On each side of a pool robot, inside the loop of its track, one piece carries the ends of both brush rollers. From the robot's centre and the floor, the rollers' flanged bushes (12 x 14 x 9 mm, flange 20) sit at x ±166, z 46, with the flange seated at y 191, facing inward. The chassis wall is at y 146.6; its four screw bosses, about 9 mm across, end at y 164, at x ±28 and ±104, z 46. The track fills y 165 to 189 and leaves z 23 to 69 free inside its loop. An outer cover is screwed on at x ±125, z 50, y 196. Two foam blocks, 46 x 30 x 43 mm, must fit in at x ±66. One roller end may take 200 N when the robot is set down. It is hidden from the sun; 40,000 a year.

Bosses, pockets and bush seats on one piece call for moulding, and ABS will do behind a cover. The shape is a tray, 234 mm long, 36 mm high and 43 mm deep, closed outside by a 3 mm web. The web runs on past the track's edge as two arms to the bushes.

With 200 N at a bush, 49 mm from the tray, an arm sees 9.8 N m. Its 3 x 36 mm section alone has 648 mm³, so 15 MPa, and two ribs help. The bush seats are drafted from both ends, which makes each grip at its middle.

Deep cups reach in to the chassis's bosses and fit over their ends. One of the four is round and locates the frame; the others are 1.6 mm longer, to allow for shrinkage. Cross ribs pen in the foam, and posts at x ±125 take the cover's screws.

The model, in CadQuery:

```python
"""Side frame, drawn in its place on the robot: x as in the brief, but y is up from the floor (the brief's z) and z is outward from the robot's centre (the brief's y)."""

import math
import cadquery as cq

PILOT = 3.3
DRAFT = 0.7
ROLLER_X, AXLE_Z = 166, 46
JOURNAL_OUT = 200
TRACK_IN = 165
TRACK_W = 24
TRACK_OUT = TRACK_IN + TRACK_W
BUSH = (12, 14, 9, 20)
BUSH_SEAT = TRACK_OUT + 2
BUSH_WAIST = (BUSH_SEAT + JOURNAL_OUT) / 2  # a seat that is drafted from both ends grips its bush here
FRAME_IN, FRAME_OUT, FRAME_HALF, FRAME_R, FRAME_WEB, FRAME_CORNER_R = 147, 193, 117, 18, 3, 1
FRAME_SCREWS, FRAME_SEAT, FRAME_SLOT = (-104, -28, 28, 104), 164, 1.6  # the second seat is round and locates the frame, the others are so much longer
BLOCK_X = 66
BLOCK_W = 46
NOSE_SCREW_X, NOSE_SCREW_Z, NOSE_SEAT = 125, 50, 196


def slope(degrees):
    return math.tan(math.radians(degrees))


def toward(x, y, z0, z1):
    """A workplane at x, y, z0 that faces z1."""
    return cq.Workplane(cq.Plane((x, y, z0), (1, 0, 0), (0, 0, math.copysign(1, z1 - z0))))


def tray(z0, z1, inset=0.0):
    """The tray's outline, moved in by inset and extruded from z0 to z1, growing smaller by the draft."""
    plan = cq.Sketch().rect(2 * (FRAME_HALF - inset), 2 * (FRAME_R - inset)).vertices().fillet(4 - inset)
    return toward(0, AXLE_Z, z0, z1).placeSketch(plan).extrude(abs(z1 - z0), taper=0.5)


def post(x, y, z0, z1, d, draft=DRAFT, lead=0):
    """A round boss or hole, d across at z0, growing smaller toward z1; lead chamfers the mouth of a hole."""
    mouth = [(d / 2 + lead, z0), (d / 2, z0 + math.copysign(lead, z1 - z0))] if lead else [(d / 2, z0)]
    profile = [(0, z0), *mouth, (d / 2 - abs(z1 - z0) * slope(draft), z1), (0, z1)]
    return cq.Workplane("XZ", origin=(x, y, 0)).polyline(profile).close().revolve(360, (0, 0, 0), (0, 1, 0))


def oblong(x, y, z0, z1, d, longer, draft=DRAFT, lead=0):
    """A boss or hole like post, drawn out along x."""
    if not longer:
        return post(x, y, z0, z1, d, draft, lead)
    r = d / 2
    body = (
        toward(x, y, z0, z1)
        .moveTo(-longer / 2, -r)
        .line(longer, 0)
        .tangentArcPoint((r, r))
        .tangentArcPoint((-r, r))
        .line(-longer, 0)
        .tangentArcPoint((-r, -r))
        .tangentArcPoint((r, -r))
        .close()
        .extrude(abs(z1 - z0), taper=draft)
    )
    if lead:
        body = body.union(oblong(x, y, z0, z0 + math.copysign(2 * lead, z1 - z0), d + 2 * lead, longer, 45))
    return body


def pilot(x, y, z0, z1):
    """The pilot hole of a thread-forming screw, from its mouth at z0."""
    return post(x, y, z0, z1, PILOT, 0.55, lead=0.5)


def inside_corners(part, where):
    """The edges at which two faces of a part meet in a sharp inside corner, chosen by where their middle lies."""
    solid, corners = part.solids().val(), []
    for edge in solid.Edges():
        middle = edge.positionAt(0.5)
        if not where(middle):
            continue
        faces = edge.ancestors(solid, "Face").Faces()
        if len(faces) != 2:
            continue
        first, second = [face.normalAt(middle) for face in faces]
        # beside an inside corner there is material, beside an outside corner there is air
        if first.cross(second).Length > 0.7 and solid.isInside(middle + (first - second) * 0.01):
            corners.append(edge)
    return part.newObject(corners)


# A tray inside the track's loop, whose arms carry the rollers
low, high, web = AXLE_Z - FRAME_R, AXLE_Z + FRAME_R, FRAME_OUT - FRAME_WEB
frame = (
    cq.Workplane("XY", origin=(0, AXLE_Z, web))
    .slot2D(2 * (ROLLER_X + FRAME_R), 2 * FRAME_R)
    .extrude(FRAME_WEB)
    .union(tray(web, FRAME_IN))
    .cut(tray(FRAME_IN - 0.01, web, 2.2))
)

for side in (-1, 1):
    for x in (BLOCK_X - BLOCK_W / 2 - 1.4, BLOCK_X + BLOCK_W / 2 + 1.4):
        rib = toward(side * x, AXLE_Z, web + 1, FRAME_IN + 2).rect(2.2, high - low - 3)
        frame = frame.union(rib.extrude(web - FRAME_IN - 1, taper=0.5))
    for y in (low + 5, high - 2):
        rib = cq.Workplane("XY", origin=(side * 131, y, web + 1)).rect(38, 2)
        frame = frame.union(rib.extrude(FRAME_OUT + 2 - web))
    frame = (
        frame.union(post(side * ROLLER_X, AXLE_Z, web + 1, JOURNAL_OUT, 18, 0.5))
        .union(post(side * NOSE_SCREW_X, NOSE_SCREW_Z, web, NOSE_SEAT, 9.4))
        .union(post(side * NOSE_SCREW_X, NOSE_SCREW_Z, web + 1, web - 10, 9.4))
        .cut(post(side * ROLLER_X, AXLE_Z, web, BUSH_SEAT, BUSH[3] + 0.5, 0))
    )
    for z in (BUSH_SEAT, JOURNAL_OUT):
        frame = frame.cut(post(side * ROLLER_X, AXLE_Z, z, BUSH_WAIST, BUSH[1], 0.6, lead=0.4))
    frame = frame.cut(pilot(side * NOSE_SCREW_X, NOSE_SCREW_Z, NOSE_SEAT, web - 11))
    frame = frame.cut(post(side * BLOCK_X, AXLE_Z, web - 1, FRAME_OUT + 1, 22, 0))

for x in FRAME_SCREWS:
    longer = 0 if x == FRAME_SCREWS[1] else FRAME_SLOT
    frame = (
        frame.union(oblong(x, AXLE_Z, web + 1, FRAME_SEAT - 4, 14.6, longer))
        .cut(oblong(x, AXLE_Z, FRAME_OUT + 1, FRAME_SEAT + 3, 9.8, longer))
        .cut(oblong(x, AXLE_Z, FRAME_SEAT + 4, FRAME_SEAT - 1, 4.6, longer, 0))
        .cut(oblong(x, AXLE_Z, FRAME_SEAT - 4, FRAME_SEAT, 9.2, longer, lead=0.5))
    )

frame = inside_corners(frame, lambda p: abs(p.x) < FRAME_HALF - 2 and FRAME_SEAT + 4 < p.z < web + 1).fillet(FRAME_CORNER_R)
frame = inside_corners(frame, lambda p: abs(abs(p.x) - NOSE_SCREW_X) < 5 and p.z < web + 1).fillet(FRAME_CORNER_R)
frame = inside_corners(frame, lambda p: abs(p.x) > ROLLER_X - 10 and abs(p.z - FRAME_OUT) < 0.1).fillet(FRAME_CORNER_R)

result = frame
```
